Design the post that carries a prosthetic hip joint beside its socket.

Datum: the hip axis at the thigh's centre plane; x outward, y forward, z up, in mm.

- Outer face, x 53: the hip bracket, with four M6 screws at y ±17, z 65 and 85, and two 5 mm dowels at y 0, z 65 and 85.
- Inner face, x 43: the socket's flat side, with four M4 screws from inside it at y −33 and 7, z 42 and 108.
- Foot: a flat seat at z −40 that reaches out to x 53. There is room on it from x 20, and from y −42 to 30.
- A sensor board 20 wide and 50 high sits on the bracket's inner face, centred on the hip axis. Its lead leaves downward.
- Loads from the bracket: 86 N m about the hip axis, together with 2,060 N up at x 102 and 2,410 N down at x 73.5.
- It must return to the same place after removal.

Yearly need: two.

Both faces are given, so the post is 10 mm thick. It has to stand on the seat without rocking, and 10 mm is a poor footing. I therefore give it a toe that reaches inward to x 20, 10 mm thick with a 6 mm chamfer in the root. Post and toe are milled as one piece from 6061-T6, so the corner has no joint.

Four M5 threads in the foot stand 49 mm apart front to back. Against 86 N m that is 1.75 kN, shared by two screws. Two 4 mm dowels bring the post back to its place.

A window of 26 × 64 mm round the hip axis gives room for the sensor board and its lead. It leaves legs 29 and 17 mm wide. Their centres are 49 mm apart too, so the narrow one carries 1.75 kN over 170 mm², about 10 MPa. The two vertical forces, 54 and 25.5 mm outside the legs' middle, leave 50 N m, which adds about 65 MPa in bending.

The bracket's and the socket's screws find threads through the full 10 mm. There is a second, smaller window near the rear edge.

The model, in build123d:

```python
"""Upright."""

from math import radians, sin, tan
from build123d import *

SHELL_SIDE = 43
SEAT_TOP = -40
UPRIGHT_T, UPRIGHT_Y, UPRIGHT_TOP = 10, (-42, 30), 118
TOE_X, TOE_T, TOE_ROOT = 20, 10, 6  # the upright's foot
UPRIGHT_FEET, UPRIGHT_DOWELS = ([(x, y) for x in xs for y in (-28, 21)] for xs in ((26, 48), (37,)))
SHELL_SCREWS = [(y, z) for y in (-33, 7) for z in (42, 108)]
BRACKET_X = SHELL_SIDE + UPRIGHT_T
BRACKET_SCREWS = [(y, z) for y in (-17, 17) for z in (65, 85)]
BRACKET_DOWELS = [(0, 65), (0, 85)]
THREAD_PITCH = {2.5: 0.45, 3: 0.5, 4: 0.7, 5: 0.8, 6: 1, 8: 1.25, 10: 1.5}
LEAD_IN = 0.4
X = Vector(1, 0, 0)
Z = Vector(0, 0, 1)


def outline(corners):
    """A face through corners (u, v) or (u, v, radius)."""
    spots, edges, ends = [Vector(*c[:2]) for c in corners], [], []
    for k, (p, c) in enumerate(zip(spots, corners)):
        a, b, r = (spots[k - 1] - p).normalized(), (spots[(k + 1) % len(spots)] - p).normalized(), sum(c[2:])
        half = radians(a.get_angle(b)) / 2
        ends.append((p + a * (r / tan(half)), p + b * (r / tan(half))))
        if r:
            edges.append(Edge.make_three_point_arc(ends[k][0], p + (a + b).normalized() * (r / sin(half) - r), ends[k][1]))
    edges += [Edge.make_line(p[1], q[0]) for p, q in zip(ends, ends[1:] + ends[:1]) if (p[1] - q[0]).length > 1e-6]
    face = Face(Wire(edges))
    return face if face.normal_at().Z > 0 else -face


def panel(u0, u1, v0, v1, r=0):
    return outline([(u0, v0, r), (u1, v0, r), (u1, v1, r), (u0, v1, r)])


def facing(point, way):
    """The place whose z points along way."""
    return Location(Plane(point, z_dir=way))


def spun(profile):
    """A solid of revolution about z from (radius, z) points."""
    return Solid.revolve(Plane.XZ * outline(profile), 360, Axis.Z)


def plain(d, depth, point=False):
    """Holes are (radius, depth) from the mouth down."""
    return [(d / 2, 0), (d / 2, depth), (0, depth + 0.3 * d * point)]


def seat(d, depth, lead=LEAD_IN):
    return [(d / 2 + lead, 0), (d / 2, lead), (d / 2, depth), (0, depth)]


def dowelled(d, depth):
    return [*seat(d, depth)[:-1], (d / 2 - 0.1, depth), (d / 2 - 0.1, depth + 0.5), (0, depth + 0.5 + 0.3 * (d - 0.2))]


def tapped(m, depth):
    core, end = m - THREAD_PITCH[m], depth + 2 * THREAD_PITCH[m]
    return [(m / 2, 0), (m / 2, depth), (core / 2, depth), (core / 2, end), (0, end + 0.3 * core)]


def drill(hole, way, points):
    """Cuts the hole into the part being built, at each point, along way."""
    with Locations(*(facing(p, way) for p in points)):
        add(spun([(0, hole[0][1]), *hole]), mode=Mode.SUBTRACT)


def slab(face, plane, a, b, mode=Mode.ADD):
    """Extrudes the face on plane from a to b in the part being built."""
    extrude(plane.offset(a) * face, amount=b - a, dir=plane.z_dir, mode=mode)


y0, y1 = UPRIGHT_Y
toe = SEAT_TOP + TOE_T
with BuildPart() as upright:
    slab(outline([(y0, SEAT_TOP), (y1, SEAT_TOP), (y1, UPRIGHT_TOP, 8), (y0, UPRIGHT_TOP, 8)]), Plane.YZ, SHELL_SIDE, BRACKET_X)
    slab(outline([(TOE_X, SEAT_TOP), (SHELL_SIDE, SEAT_TOP), (SHELL_SIDE, toe + TOE_ROOT), (SHELL_SIDE - TOE_ROOT, toe), (TOE_X, toe)]), Plane.XZ, -y1, -y0)
    slab(panel(-13, 13, -36, 28, 5), Plane.YZ, SHELL_SIDE, BRACKET_X, Mode.SUBTRACT)  # room for the hip encoder and its lead
    slab(panel(-36, -24, 52, 98, 6), Plane.YZ, SHELL_SIDE, BRACKET_X, Mode.SUBTRACT)
    drill(plain(6, UPRIGHT_T), -X, [(BRACKET_X, y, z) for y, z in BRACKET_SCREWS])
    drill(plain(4, UPRIGHT_T), -X, [(BRACKET_X, y, z) for y, z in SHELL_SCREWS])
    drill(seat(5, UPRIGHT_T), -X, [(BRACKET_X, y, z) for y, z in BRACKET_DOWELS])
    drill(tapped(5, 12), Z, [(x, y, SEAT_TOP) for x, y in UPRIGHT_FEET])
    drill(dowelled(4, 6), Z, [(x, y, SEAT_TOP) for x, y in UPRIGHT_DOWELS])

result = upright.part
```
